Design the deck, control panel and front band of a benchtop robot's base; 300 a year. Datum: bench, front face, machine centre (x, y, z in mm).

Two 1.5 mm side sheets are welded to its ends, between uprights 700 apart. Their outline runs from y 0, z 60 up to z 118, slopes to y 42, z 184, then back to y 580. The plinth's top edge, at y 20 to 21.5 and z 59.5, must be covered.

Panel controls: 19 mm buttons at x -128, 157, 204, 251; 22 mm stop at 298; two 6 mm lamps at 112, 28 apart.

Two axis units, at x ±152.5, clamp the deck to bars beneath. Each has M4 screws 52 either side, at y 176 and 386; on its centre line a 5 mm pin at y 176 and, at y 386, an eccentric key that reaches through the deck into the bar and sets the unit square; a 56.4 mm square motor hanging through at y 446; and a sensor lead 18.5 to its right at y 114.

The rear panel takes M3 screws at x ±110 and ±320, z 169. Earth stud M4: x 152, y 300. Glue drips on it.

One sheet from rear flange to front lip leaves no seam where glue drips or hands work. It is 1.5 mm DC01, laser-cut, bent four times and powder coated after the side sheets are welded on. The axis units' seats and the earth point are masked.

The sheet is 694 mm wide. With two side sheets that makes 697, so 1.5 mm remains at each upright for welding error. A lip at z 60 reaches back to y 21.5 and covers the plinth's edge. A 24 mm rear flange has four 4.2 mm holes for M3 clinch nuts.

The deck is only clamped, so it needn't locate anything. Its holes for the M4 screws are 9 mm, 2.5 mm clear all round, and the motor openings are 62.4 mm square, 3 mm clear each side. A 30 mm hole passes each sensor lead with its plug. The control holes are 0.3 mm over size, which leaves room for the coat.

CAD program (CadQuery, mm):

```python
"""Shell."""

import math
import cadquery as cq

CLINCH_D = 4.2
BASE_W, DECK_Z = 700, 184
BASE_D = 580
NOSE_Z, BAND_Z, PANEL_RUN, PLINTH_Y = 118, 60, 42, 20
SHEET = 1.5
SHELL_W = BASE_W - 3  # stands clear of the uprights by its welding tolerance
INNER_X = SHELL_W / 2 - SHEET
REAR_FLANGE, REAR_SCREW_X, REAR_SCREW_Z = 24, (-320, -110, 110, 320), (29, 169)
PANEL_ROW = 0.55  # how far up the slope the buttons stand
PANEL = cq.Plane(
    origin=(0, PANEL_ROW * PANEL_RUN, NOSE_Z + PANEL_ROW * (DECK_Z - NOSE_Z)),
    xDir=(1, 0, 0),
    normal=(0, NOSE_Z - DECK_Z, PANEL_RUN),
)
BUTTON_D, BUTTON_PITCH, STOP_D, STOP_X = 19, 47, 22, 298
BUTTON_X = (-128, *(STOP_X - k * BUTTON_PITCH for k in (3, 2, 1)))  # start left, manual, reset, start right
LAMP_D, LAMP_X, LAMP_PITCH = 6, 112, 28
SHELL_BOND = (152, 300)
MOTOR_W = 56.4
Y_PITCH = 305
Y_FRONT = 56
Y_MOTOR, Y_HOME, Y_SENSOR_Y = 390, 58, -18.5
BED_BOLT_X = (120, 330)
BED_BOLT_Y = 52
BED_KEY_D = 9
DUCT_D = 30


def along_x(corners):
    """Picks the edges along X that pass through corners (y, z)."""
    return lambda e: any((e.Center() - cq.Vector(0, y, z)).Length < 0.01 for y, z in corners)


def make_shell():
    """Deck, sloping panel and front band in one sheet."""
    slope = math.atan2(DECK_Z - NOSE_Z, PANEL_RUN)
    outer = [(BASE_D, DECK_Z), (PANEL_RUN, DECK_Z), (0, NOSE_Z), (0, BAND_Z)]
    inner = [
        (BASE_D - SHEET, DECK_Z - SHEET),
        (PANEL_RUN + SHEET * math.tan(slope / 2), DECK_Z - SHEET),
        (SHEET, NOSE_Z - SHEET * math.tan((math.pi / 2 - slope) / 2)),
        (SHEET, BAND_Z + SHEET),
    ]
    section = [
        (BASE_D, DECK_Z - REAR_FLANGE),
        *outer,
        (PLINTH_Y + SHEET, BAND_Z),
        (PLINTH_Y + SHEET, BAND_Z + SHEET),
        *reversed(inner),
        (BASE_D - SHEET, DECK_Z - REAR_FLANGE),
    ]
    part = cq.Workplane("YZ").polyline(section).close().extrude(INNER_X, both=True)
    part = part.edges().filter(along_x(outer)).fillet(2 * SHEET)
    part = part.edges().filter(along_x(inner)).fillet(SHEET)

    lamps = [(LAMP_X, -LAMP_PITCH / 2), (LAMP_X, LAMP_PITCH / 2)]
    part = (
        part.copyWorkplane(cq.Workplane(PANEL))
        .pushPoints([(x, 0) for x in BUTTON_X]).circle((BUTTON_D + 0.3) / 2).cutBlind(-SHEET)
        .pushPoints([(STOP_X, 0)]).circle((STOP_D + 0.3) / 2).cutBlind(-SHEET)
        .pushPoints(lamps).circle((LAMP_D + 0.3) / 2).cutBlind(-SHEET)
    )

    # openings under the Y beds
    beds = (-Y_PITCH / 2, Y_PITCH / 2)
    deck = cq.Workplane("XY", origin=(0, 0, DECK_Z))
    motors = (
        deck.pushPoints([(x, Y_FRONT + Y_MOTOR) for x in beds])
        .rect(MOTOR_W + 6, MOTOR_W + 6)
        .extrude(-SHEET)
        .edges("|Z")
        .fillet(3)
    )
    bolts = [(x + s * BED_BOLT_Y, Y_FRONT + t) for x in beds for s in (-1, 0, 1) for t in BED_BOLT_X]
    ducts = [(x - Y_SENSOR_Y, Y_FRONT + Y_HOME) for x in beds]
    part = (
        part.cut(motors)
        .copyWorkplane(deck)
        .pushPoints(bolts).circle(BED_KEY_D / 2).cutBlind(-SHEET)
        .pushPoints(ducts).circle(DUCT_D / 2).cutBlind(-SHEET)
        .pushPoints([SHELL_BOND]).circle(4 / 2).cutBlind(-SHEET)  # earth stud
    )

    return (
        part.copyWorkplane(cq.Workplane("XZ", origin=(0, BASE_D, 0)))
        .pushPoints([(x, REAR_SCREW_Z[1]) for x in REAR_SCREW_X])
        .circle(CLINCH_D / 2)
        .cutBlind(SHEET)
    )


result = make_shell()
```
